Inside a robot's forearm joint a cable bundle, 9.7 mm thick, must pass a turning tube without being rubbed or twisted, then leave sideways onto a reel. We want a still guide for it.

All z values run along the joint's axis from the back of the gear case. The turning tube has a 22 mm bore and lies from z = 1 to 68. A 2 mm plate with a 20.2 mm hole, z = −2 to 0, holds the guide, which is welded to its rear side. The reel has a 20.2 mm bore from z = 85 to 136 and is kept by one M4 screw across the axis at z = 118. Its outlet for the bundle spans z = 85 to 97, on one side; it is 18 mm wide, and its middle lies 49° round from the screw's head.

Reel and coil weigh about 0.35 kg and see 3 g. Yearly need: 800.

Precision tube of 20 × 1.5 mm does the job almost as bought. It leaves 1 mm all round in the turning bore and 17 mm inside for the bundle. S235 welds well to the plate.

I saw it to 138 mm, from z = −8 to 130: 6 mm stand out behind the plate for the fillet, and the front ends inside the reel. A window milled from z = 69 to 91 takes away half of the round. It starts 1 mm past the turning tube and runs into the reel's outlet, so the bundle can lean out gradually. A 4.2 mm cross hole at z = 118 takes the reel's screw, whose head goes on the window's side; the other way round, the half tube would stand in front of the outlet.

The half tube at the window is the weakest section, with 359 mm⁴. The reel's 10 N at 41 mm makes 410 × 5.9 / 359 = 7 MPa, so strength is no issue; the 1 mm of play is what counts. Edges are tumbled, because the bundle lies on them, and zinc goes on after welding.

CAD program (OpenSCAD, mm):

```openscad
// Harness guide. It stands still with the elbow and takes the harness through the turning cable tube, and out by its window.

$fn = 96;
eps = 0.01;

GUIDE = 20;
GUIDE_WALL = 1.5;
GUIDE_SPAN = [-8, 130];
GUIDE_WINDOW = [69, 91];
GUIDE_PLAY = 0.2;
DRUM_SCREW = 4;
DRUM_SCREW_Z = 118;

module ring(bore, outside, z0, z1) {
    translate([0, 0, z0])
        difference() {
            cylinder(d = outside, h = z1 - z0);
            translate([0, 0, -eps])
                cylinder(d = bore, h = z1 - z0 + 2 * eps);
        }
}

module guide() {
    difference() {
        ring(GUIDE - 2 * GUIDE_WALL, GUIDE, GUIDE_SPAN[0], GUIDE_SPAN[1]);

        // window, open towards -y
        translate([-GUIDE, -GUIDE, GUIDE_WINDOW[0]])
            cube([2 * GUIDE, GUIDE, GUIDE_WINDOW[1] - GUIDE_WINDOW[0]]);

        // screw hole through both walls
        translate([0, 0, DRUM_SCREW_Z])
            rotate([90, 0, 0])
                cylinder(d = DRUM_SCREW + GUIDE_PLAY, h = GUIDE + 2 * eps, center = true);
    }
}

guide();
```
